A small trailing wheel under the nose of a robotic mower needs an axle that stays put in wet grass and fertiliser, yet comes out with hand tools. The axle passes through two 6.0 mm holes in a plastic fork whose cheeks measure 31.9 mm between their inner faces and 38.9 mm over their outer faces; between them the wheel turns on two plain bushes of 6 mm bore, each 8 mm long, with their outer ends 31.2 mm apart. Reckon with 90 N on one wheel when the nose lands, and with 60,000 axles a year.

Each bush passes 45 N to the axle about 6.1 mm from the middle of its cheek. On a 5.9 mm pin that is 45 x 6.1 / 20 = 14 MPa, so fit and corrosion settle the choice more than strength does. I take 304 stainless.

The pin has a 10 x 2 mm head at one end and a groove for a standard 5 mm retaining clip at the other. The groove starts 39.3 mm under the head, which leaves 0.4 mm of play over the cheeks. The pin runs 3 mm past the groove, so the groove's edge does not break out under the clip. A 0.4 mm chamfer leads it through the bushes.

At this number I head it from wire. The head takes less than 6 mm of the 5.9 mm wire, so one blow forms it, and the groove is rolled without waste.

The part in OpenSCAD (millimetres):

```openscad
// Caster pin.

$fn = 96;

WALL = 3;  // all large mouldings
CASTER_R = 38;
FORK_GAP = 31;
FORK_Z = 80;

CHEEK_X = FORK_GAP / 2 + 4.4 - (FORK_Z + WALL - CASTER_R) * tan(0.6);
PIN_D = 5.9;
PIN_L = 43;
PIN_HEAD = [10, 2];  // diameter, height
PIN_GROOVE = 2 * CHEEK_X + 0.4;
CHAMFER = 0.4;

module pin() {
    rotate_extrude()
        polygon([
            [0, -PIN_L],
            [PIN_D / 2 - CHAMFER, -PIN_L],
            [PIN_D / 2, -PIN_L + CHAMFER],
            // for a DIN 6799 clip
            [PIN_D / 2, -PIN_GROOVE - 0.75],
            [2.5, -PIN_GROOVE - 0.75],
            [2.5, -PIN_GROOVE],
            [PIN_D / 2, -PIN_GROOVE],
            // head
            [PIN_D / 2, 0],
            [PIN_HEAD[0] / 2, 0],
            [PIN_HEAD[0] / 2, PIN_HEAD[1] - CHAMFER],
            [PIN_HEAD[0] / 2 - CHAMFER, PIN_HEAD[1]],
            [0, PIN_HEAD[1]]
        ]);
}

pin();
```
